Two equal plates, 134 mm apart, form the frame of a robot's spot welding gun; 400 a year. Coordinates are (x, z) in mm from the flange axis at the bracket's rear face, with minus x forward.

- Bracket: M8 at x -20, z -68, -50, -12, 12, 48; 6 mm dowels (-9, 52), (-9, -59).
- Transformer: M8 at x -214 and -92, z 112 and 234. A 46 mm cable gland enters at (-151, 171).
- Cylinder: M8 at (-366, -110), (-338, -110), (-363, -328), and x -352 and -320 with z 102 and 128; dowels 6 at (-352, -110), (-363, -310).
- C-arm: M10 at x -120 and -56, z -168 and -240; dowels 10 at (-124, -204), (-52, -204).

The electrodes part with 4.5 kN at x -330. Hoses and cables need clamping points. Keep it light.

The plate is a flat web between four units, so I cut it by laser from 10 mm 7075. Windows lighten it where no unit bolts on, and one of them lets the gland through.

The weld force sets the dowels. It acts 242 mm from the middle of the C-arm's pair, so each plate carries 2.25 kN x 242 mm = 545 N m. Over 72 mm that is 7.6 kN a dowel. The front one also bears half of the 2.25 kN, which makes 8.7 kN, or 87 MPa on a 10 mm hole in 10 mm of plate. Screws in clearance holes would hold this by friction alone, and a hard knock could shift the electrodes.

In each pair one dowel has a round hole and the other a slot, 2 mm longer than wide, that points at the first. It takes up errors in spacing, but still resists turning.

The small holes are drilled and reamed in a jig after cutting, and the three slots are milled there to their dowels' width. Rows of M6 threads along the edges take hose and cable clamps. Plain holes would need nuts, and 14 of the 33 lie against the transformer, which fills the gap between the plates and leaves no room for one. So all 33 are drilled 5 mm and tapped right through, and their screws must end within the plate. The model shows them as drilled.

The model, in CadQuery:

```python
"""Side plate, drawn flat: x is the brief's x, y is the brief's z, and z runs through the thickness."""

import math
import cadquery as cq

PITCH = {3: 0.5, 4: 0.7, 5: 0.8, 6: 1, 8: 1.25, 10: 1.5, 12: 1.75, 16: 2}  # ISO 261 coarse
CLEARANCE = {3: 3.4, 4: 4.5, 5: 5.5, 6: 6.6, 8: 9, 10: 11, 12: 13.5, 16: 17.5}  # ISO 273 medium
DOWEL_FLOAT = 2  # the second dowel of a pair stands in a slot that points at the first, and is this much longer than wide


def grid(xs, ys):
    return tuple((x, y) for x in xs for y in ys)


GUN_PLATE = 10

# screw size, (x, z) spots
BRACKET_SCREWS = (8, grid((-20,), (-68, -50, -12, 12, 48)))
TRANSFORMER_SCREWS = (8, grid((-214, -92), (112, 234)))
CYLINDER_SCREWS = (8, ((-366, -110), (-338, -110), (-363, -328)) + grid((-352, -320), (102, 128)))
C_ARM_SPOTS = grid((-120, -56), (-168, -240))
C_ARM_SCREWS = (10, C_ARM_SPOTS)
GUN_DOWELS = {"bracket": (6, grid((-9,), (52, -59))), "cylinder": (6, ((-352, -110), (-363, -310))), "C-arm": (10, grid((-124, -52), (-204,)))}


def outline(points):
    """A closed outline; the third number rounds that corner."""
    corners = [p[:2] for p in points]
    sketch = cq.Sketch().polygon(corners + corners[:1])
    for a, b, radius in points:
        sketch = sketch.vertices(cq.selectors.NearestToPointSelector((a, b, 0))).fillet(radius).reset()
    return sketch


def box(a0, a1, b0, b1, radius):
    """The corners of a rectangle."""
    return [(a, b, radius) for a, b in ((a0, b0), (a1, b0), (a1, b1), (a0, b1))]


def dowel_pair(plate, spots, d):
    """A reamed hole and a slot, right through a plate."""
    (x0, y0), (x1, y1) = spots
    angle = math.degrees(math.atan2(y1 - y0, x1 - x0))
    return plate.pushPoints([(x0, y0)]).hole(d).pushPoints([(x1, y1)]).slot2D(d + DOWEL_FLOAT, d, angle).cutThruAll()


SIDE_PLATE_OUTLINE = [(-238, 378, 6), (-238, 176, 20), (-283, 135, 12), (-310, 190, 16), (-353, 190, 16), (-367, 133, 20), (-423, 57, 30), (-412, -100, 60), (-378, -347, 8), (-348, -347, 8), (-335, -135, 14),
                      (-205, -135, 30), (-160, -190, 30), (-135, -260, 12), (-22, -260, 14), (-22, -127, 12), (0, -103, 8), (0, 60, 6), (-72, 60, 35), (-72, 378, 8)]
SIDE_PLATE_WINDOWS = [box(-192, -110, 257, 325, 10), box(-192, -110, 133, 210, 10), box(-186, -122, 76, 98, 10), [(-203, -85, 60), (-50, -85, 14), (-50, 45, 14), (-203, 45, 60)],
                      [(-300, 104, 12), (-226, 4, 12), (-226, 122, 12)], [(-378, 76, 14), (-378, -86, 14), (-222, -86, 14), (-340, 76, 14)]]
SIDE_PLATE_ROUNDS = ((-88, -204, 46), (-333, 162, 22))
SPARE_HOLE_D = 6 - PITCH[6]  # drilled for M6 threads, which take hose and cable clamps
SPARE_HOLES = (grid(range(-220, -80, 26), (360,)) + grid((-399,), range(-70, 50, 22)) + grid((-226,), (262, 292, 322)) + grid((-190, -174, -112), (234,)) + grid((-180, -112), (116,))
               + grid((-200, -182, -161, -140, -102), (58,)) + grid((-200, -164, -140, -116, -100), (-98,)) + ((-200, 38), (-218, -64), (-152, -142)))

plate = cq.Workplane("XY").placeSketch(outline(SIDE_PLATE_OUTLINE)).extrude(GUN_PLATE)
for window in SIDE_PLATE_WINDOWS:
    plate = plate.cut(cq.Workplane("XY").placeSketch(outline(window)).extrude(GUN_PLATE))

plate = plate.faces(">Z").workplane(origin=(0, 0, 0))
for x, z, d in SIDE_PLATE_ROUNDS:
    plate = plate.pushPoints([(x, z)]).hole(d)
plate = plate.pushPoints(SPARE_HOLES).hole(SPARE_HOLE_D)
for d, spots in (BRACKET_SCREWS, TRANSFORMER_SCREWS, CYLINDER_SCREWS, C_ARM_SCREWS):
    plate = plate.pushPoints(spots).hole(CLEARANCE[d])
for d, spots in GUN_DOWELS.values():
    plate = dowel_pair(plate, spots, d)

result = plate
```
